Inside a robot vacuum, air leaves the dust bin sideways and must turn up into the blower. This duct joins the two and carries the blower. Origin: blower axis at the deck's surface; x backward, y to the right.

- Blower: inlet face 28 above the deck, body 60 across, inlet 28 across, M3 threads at (0, 25) and (−23, −9). A 2 mm rubber gasket goes under it and must be squeezed to 1.5.
- Bin outlet: an opening 19 wide and 20 high, centred at x = 11.5, from 4.5 to 24.5 above the deck, in a wall at y = −35.8 at the opening's middle, whose foot leans 0.6° away from the duct. The bin slides away for emptying, so the joint is a 4 mm foam ring to be squeezed to 2.8.
- Deck: 3 thick; 2.9 × 9.5 tapping screws come up through it at (−6, 6) and (14, 2).
- Suction up to 4,000 Pa; fine dust.
- Make 60,000 a year.

The suction's load is small: 4,000 Pa on a side of 40 × 26 mm is about 4 N. ABS with 2 mm walls is ample, and the shape follows the air.

A box 40 × 36 stands on the deck under the blower's inlet, open at the top, with its inside floor edge rounded. A spout of the bin outlet's own size, 19 × 20, runs from it toward the bin, so no step narrows the air. Its end and the bin's wall lean apart with their draft, so it ends 2.7 short of the wall at the opening's top and 3.1 at its foot. That squeezes the foam by a fifth or more everywhere, but to 2.9 on average and 3.1 at the foot, which misses its 2.8. Before the duct is made, the spout's end must lean with the bin's wall, 2.8 from it all the way down; the slide that forms the spout can shape this end too.

A round flange, 60 across, carries the blower. Three collars 1.5 high stand on it at the screws. The blower seats on them, so at the screws the gasket is squeezed by the same amount however hard they are driven.

Elsewhere the squeeze depends on a soft gasket and a level blower. Solid rubber squeezed by a quarter presses back with 0.8 MPa or more, which is over 1,300 N on the flange's 1,700 mm², and bends the flange. So the gasket is to be soft closed-cell sponge rubber, 2 thick, of a grade that presses with no more than 20 kPa, or 34 N, at that squeeze.

The line through the blower's two threads passes 14 beside its axis, so on two screws alone the blower lifts on the far side. A third screw, with its collar, therefore sits at (−6, −24), between box and spout. It and the one at (0, 25) carry about 17 N each, up to 6 out from the box's fillet. On a strip of flange 14 wide that is a bend of some 0.06. The screw at (−23, −9) carries almost nothing and stays down, so the blower tilts a little and its far edge rises by about twice the bend. The gasket thus stays within about 0.1 of its 1.5. The blower's maker is asked for a third M3 thread there, as deep as the other two, and the gasket's designer for the sponge rubber and a third hole, 6 across.

Two blind bosses rise from the duct's floor for the deck screws. Because they are closed at the top, they do not leak. The box draws straight up and down, and one slide forms the spout.

The model below doesn't have the spout's change yet: its end still leans apart from the bin's wall.

The part in CadQuery (millimetres):

```python
"""Fan duct. The origin is the robot's middle on the floor: the blower's axis stands at x = 86, y = 106, and the deck's surface lies at z = 23.5."""

import math
import cadquery as cq

WALL = 2.0
DRAFT = 0.6
FILLET, ROOT_FILLET = 1.0, 0.6  # inside corners between walls, and the roots of ribs and posts
BOSS_D, PILOT_D, CLEAR_D = 6.0, 2.3, 3.3  # for 2.9 thread-forming screws
DECK_TOP = 23.5
BIN_Y = (-118, 70.5)
OUTLET = (28, 48, 88, 107, 3)
FAN = (86, 106)
FAN_R = 30
FAN_Z = (51.5, 68)
PLENUM = (70, 110, 88, 124, 11)
PLENUM_Z = (DECK_TOP, 50)
SPOUT_END = BIN_Y[1] + 2.5
DUCT_BOSS_TOP = 32
FAN_SCREWS = [(86, 131), (63, 97), (80, 82)]  # the third keeps the blower from lifting on its far side
DUCT_SCREWS = [(80, 112), (100, 108)]


def lean(height, draft=DRAFT):
    return abs(height) * math.tan(math.radians(draft))


def pad(on, origin, width, length, r, height):
    """A rectangle with corner radius r, extruded from its centre's plane; it narrows by the draft."""
    inset = lean(height)
    base = cq.Sketch().rect(width, length)
    end = cq.Sketch().rect(width - 2 * inset, length - 2 * inset)
    if r:
        base = base.vertices().fillet(r)
        end = end.vertices().fillet(r - inset)
    return (
        cq.Workplane(on, origin=origin)
        .placeSketch(base, end.moved(cq.Location(cq.Vector(0, 0, height))))
        .loft(ruled=True)
    )


def pegs(points, d, z0, z1):
    """Round posts or holes, d across at z0, that narrow toward z1 by the draft."""
    cone = cq.Solid.makeCone(d / 2, d / 2 - lean(z1 - z0), z1 - z0, cq.Vector(0, 0, z0))
    return cq.Workplane("XY").pushPoints(points).eachpoint(lambda loc: cone.moved(loc))


def rooted(wall, z, thickness, r=FILLET):
    """A wall or posts that stand on the plane z, or hang from it, with a fillet round the root."""
    plate = cq.Workplane("XY", origin=(*FAN, z)).rect(200, 200).extrude(thickness)
    return (
        plate.union(wall)
        .edges()
        .filter(lambda e: abs(e.Center().z - z) < 0.01 and e.Length() < 100)
        .fillet(r)
        .cut(plate)
    )


z0, z1 = PLENUM_Z
px, py = (PLENUM[0] + PLENUM[1]) / 2, (PLENUM[2] + PLENUM[3]) / 2
plenum_width, plenum_length = PLENUM[1] - PLENUM[0], PLENUM[3] - PLENUM[2]
spout_x, spout_z = (OUTLET[2] + OUTLET[3]) / 2, (OUTLET[0] + OUTLET[1]) / 2
spout_width, spout_height = OUTLET[3] - OUTLET[2], OUTLET[1] - OUTLET[0]
spout_length = PLENUM[2] + 12 - SPOUT_END

plenum = (
    pad("XY", (px, py, z1), plenum_width, plenum_length, PLENUM[4], z0 - z1)
    .faces("<Z").edges().fillet(FILLET + WALL)
)
spout = pad(
    "XY", (spout_x, SPOUT_END + spout_length / 2, z1),
    spout_width + 2 * 2.4, spout_length, 0, OUTLET[0] - WALL - z1,
)
flange = cq.Workplane("XY", origin=(*FAN, z1)).circle(FAN_R).extrude(-WALL)
duct = plenum.union(spout).union(flange)

# fillets between the walls and the flange
under_fan = cq.Workplane("XY", origin=(*FAN, z1)).circle(FAN_R).extrude(-2 * WALL)
for wall in (plenum, spout):
    duct = duct.union(rooted(wall, z1 - WALL, 5).intersect(under_fan))

duct_room = (
    pad("XY", (px, py, z1), plenum_width - 2 * WALL, plenum_length - 2 * WALL, PLENUM[4] - WALL, z0 + WALL - z1)
    .faces("<Z").edges().fillet(FILLET)
)
duct_spout = pad("XZ", (spout_x, SPOUT_END, spout_z), spout_width, spout_height, OUTLET[4], -spout_length)
duct = duct.cut(duct_room).cut(duct_spout)

bosses = rooted(pegs(DUCT_SCREWS, BOSS_D, z0 + 1, DUCT_BOSS_TOP), z0 + WALL, -5, ROOT_FILLET)
# the collars set the gasket's squeeze
collars = cq.Workplane("XY").workplane(offset=z1).pushPoints(FAN_SCREWS).circle(5.6 / 2).extrude(FAN_Z[0] - z1)
duct = duct.union(bosses).union(collars)

clearance = (
    cq.Workplane("XY").workplane(offset=FAN_Z[0])
    .pushPoints(FAN_SCREWS).circle(CLEAR_D / 2).extrude(z1 - WALL - FAN_Z[0])
)
duct = duct.cut(pegs(DUCT_SCREWS, PILOT_D, z0, DUCT_BOSS_TOP - 1.4)).cut(clearance)

result = duct
```
